The arm of a tail-rotor servo turns ±60° and pulls a pushrod with up to 44 N, at 7.5 mm from the axis, through links that need 1.7 mm holes. It fits a plastic shaft with a 25-tooth spline, 5.9 mm over the tips and 5.35 mm at the roots, that ends at height 0 and is 3.7 mm long; the fixed case below reaches up to -3.5 mm. A 2.6 mm screw with a 5.4 mm head, 2 mm high, holds it down, and owners must be able to set neutral finely by refitting it; 50,000 a year, used outdoors up to 50 °C.

One spline tooth is 14.4°, too coarse for setting neutral. I therefore make the arm a disc with four rows of holes at right angles. Ninety degrees is 6.25 teeth, so choosing another row gives steps of 3.6°.

It is moulded in acetal, which is tough and lets the links turn easily. The disc is 21 mm across and 2 mm thick. Each row has three 1.7 mm holes at 3.6 mm pitch, the middle one at 7.5 mm radius. A 44 N pull presses on a hole with 44 / (1.7 × 2) = 13 MPa, and about 1.3 mm of rim is left outside the outer holes.

The hub's socket is 3 mm deep and stays 0.5 mm above the case. It has a lead-in and 0.02 mm of play on the spline.

A 1.4 mm web rests on the shaft's end under the screw head. A crown round the head stands 0.5 mm above the disc, just higher than the head, with a shallow ribbed moat outside it.

CAD program (CadQuery, mm):

```python
"""Horn. Origin in the mouth of the splined socket, 3 mm below the shaft's end.

HUB_Z, SPLINE_TOP and HORN_TOP are heights over the servo's underside, which lies 42 mm below the shaft's end.
"""

import math
import cadquery as cq

BOSS_DRAFT = 1
FIT, LEAD_IN = 0.05, 0.3  # least gap, entry chamfers
BLEND_R = 0.3
SPLINE_TEETH, SPLINE_D, SPLINE_ROOT_D, SPLINE_LAND = 25, 5.9, 5.35, 0.2
SPLINE_TOP = 42
SPLINE_FIT = 0.02
HORN_D, HORN_T, HORN_TOP, HORN_EDGE_R, HUB_D, HUB_Z = 21, 2, 45, 0.15, 8.4, 39
HORN_HOLE_D, HORN_ROW_R, HORN_HOLE_PITCH, HORN_ROWS, HORN_ROW_HOLES = 1.7, 7.5, 3.6, 4, 3
CROWN_D, CROWN_FOOT_D, CROWN_BORE, CROWN_H = 7, 7.9, 5.9, 0.5
MOAT_D, MOAT_FLOOR_D, MOAT_DEPTH = 9.4, 8.9, 0.6
HORN_RIBS, HORN_RIB_T, HORN_WEB, HORN_BORE = 8, 0.45, 1.4, 2.8


def tan(degrees):
    return math.tan(math.radians(degrees))


def polar(radius, degrees):
    return radius * math.cos(math.radians(degrees)), radius * math.sin(math.radians(degrees))


def spline_outline(play=0):
    """The 25 serrations of the output; one tooth points along +X."""
    pitch = 360 / SPLINE_TEETH
    land = math.degrees(SPLINE_LAND / SPLINE_D)
    tip, root = (SPLINE_D + play) / 2, (SPLINE_ROOT_D + play) / 2
    corners = [(tip, -land), (tip, land), (root, pitch / 2 - land), (root, pitch / 2 + land)]
    points = [polar(r, k * pitch + a) for k in range(SPLINE_TEETH) for r, a in corners]
    return cq.Workplane("XY").polyline(points).close()


top, socket = HORN_TOP - HUB_Z, SPLINE_TOP - HUB_Z
disc, moat = top - HORN_T, top - MOAT_DEPTH

# Hub, disc, and the crown round the screw head in its moat
horn = (
    cq.Workplane("XZ")
    .polyline([
        (HORN_BORE / 2, 0), (HUB_D / 2 - disc * tan(BOSS_DRAFT), 0), (HUB_D / 2, disc), (HORN_D / 2, disc),
        (HORN_D / 2 - HORN_T * tan(BOSS_DRAFT), top), (MOAT_D / 2, top), (MOAT_FLOOR_D / 2, moat), (CROWN_FOOT_D / 2, moat),
        (CROWN_D / 2, top + CROWN_H), (CROWN_BORE / 2, top + CROWN_H), (CROWN_BORE / 2 - 2 * FIT, socket + HORN_WEB),
        (HORN_BORE / 2, socket + HORN_WEB),
    ])
    .close()
    .revolve(360, (0, 0, 0), (0, 1, 0))
)
horn = horn.edges("%CIRCLE").filter(lambda e: e.radius() > MOAT_D and e.Center().z > moat).fillet(HORN_EDGE_R)
horn = horn.edges("%CIRCLE").filter(lambda e: abs(e.radius() - HUB_D / 2) < 0.001).fillet(BLEND_R)

# Ribs across the moat
rib = (
    cq.Workplane("XZ")
    .polyline([(CROWN_D / 2 - FIT, moat), (MOAT_D / 2, moat), (MOAT_D / 2, top - FIT), (CROWN_D / 2 - FIT, top + CROWN_H - FIT)])
    .close()
    .extrude(HORN_RIB_T / 2, both=True)
)
for k in range(HORN_RIBS):
    horn = horn.union(rib.rotate((0, 0, 0), (0, 0, 1), k * 360 / HORN_RIBS))

# Four rows of link holes, and the spline socket
row = (
    cq.Workplane("XY")
    .center(HORN_ROW_R, 0)
    .rarray(1, HORN_HOLE_PITCH, 1, HORN_ROW_HOLES)
    .circle(HORN_HOLE_D / 2)
    .extrude(top + CROWN_H)
)
for k in range(HORN_ROWS):
    horn = horn.cut(row.rotate((0, 0, 0), (0, 0, 1), k * 360 / HORN_ROWS))
horn = horn.cut(spline_outline(SPLINE_FIT).extrude(socket))
horn = horn.cut(
    cq.Workplane(obj=cq.Solid.makeCone(SPLINE_D / 2 + 2 * FIT, SPLINE_D / 2 + 2 * FIT - 2 * LEAD_IN, 2 * LEAD_IN))
)

result = horn
```
